- Upper end of a clamp that holds a sample cell shut; 200 a year.
- Datum: the cell's vertical axis at x 0, y 0, with +y to the rear.
- Two M10 rods pull down at x ±30, y 0, each with a 16 mm nut above the plate and one below.
- The cell's nozzle pushes up through a mica washer, 25 mm outside, about the datum. Total force 10.2 kN.
- A 14 mm stem rises from the nozzle to an arm. The arm brings it in from the front, on an arc of 174 mm radius about a pivot on the x axis, and takes it out again at each cycle.
- The arm passes 31 mm above the plate's underside; nuts and rod ends must stay below it too.
- A hot oven lies just below.

The stem must enter from the side, so the plate can't be closed round it. A 17 mm slot opens to the front and leaves 1.5 mm a side. The stem's arc strays 16² / (2 × 174) = 0.7 mm at the front edge, so it passes.

The slot cuts the direct bridge between the rods, and the metal behind it has to carry the bending. The plate therefore reaches 34 mm to the rear but only 16 mm to the front. Behind the slot 25.5 mm remains, 16 mm thick. As a simple beam over 60 mm it sees 10,200 × 60 / 4 = 153 N·m, or about 140 MPa, which suits C45 steel.

With 16 mm, there is 15 mm left under the arm for nuts and rod ends. The width of 84 mm seats the nuts fully. The rods pass 10.5 mm holes, which allow for their spacing. It is milled from plate and blackened.

The part in CadQuery (millimetres):

```python
"""Top plate. z counts from the bench under the machine, so the plate's underside is at 507."""

import cadquery as cq

STEM_D = 14
TIE_X, TIE_D = (-30, 30), 10
TOP_PLATE_Z = (507, 523)

z0, z1 = TOP_PLATE_Z
base = cq.Workplane("XY", origin=(0, 0, z0))

plate = base.center(0, 9).rect(84, 50).extrude(z1 - z0).edges("|Z").fillet(4)
stem_slot = base.center(0, -15).slot2D(30 + STEM_D + 3, STEM_D + 3, 90).extrude(z1 - z0)
tie_holes = base.pushPoints([(x, 0) for x in TIE_X]).circle((TIE_D + 0.5) / 2).extrude(z1 - z0)

result = plate.cut(stem_slot).cut(tie_holes)
```
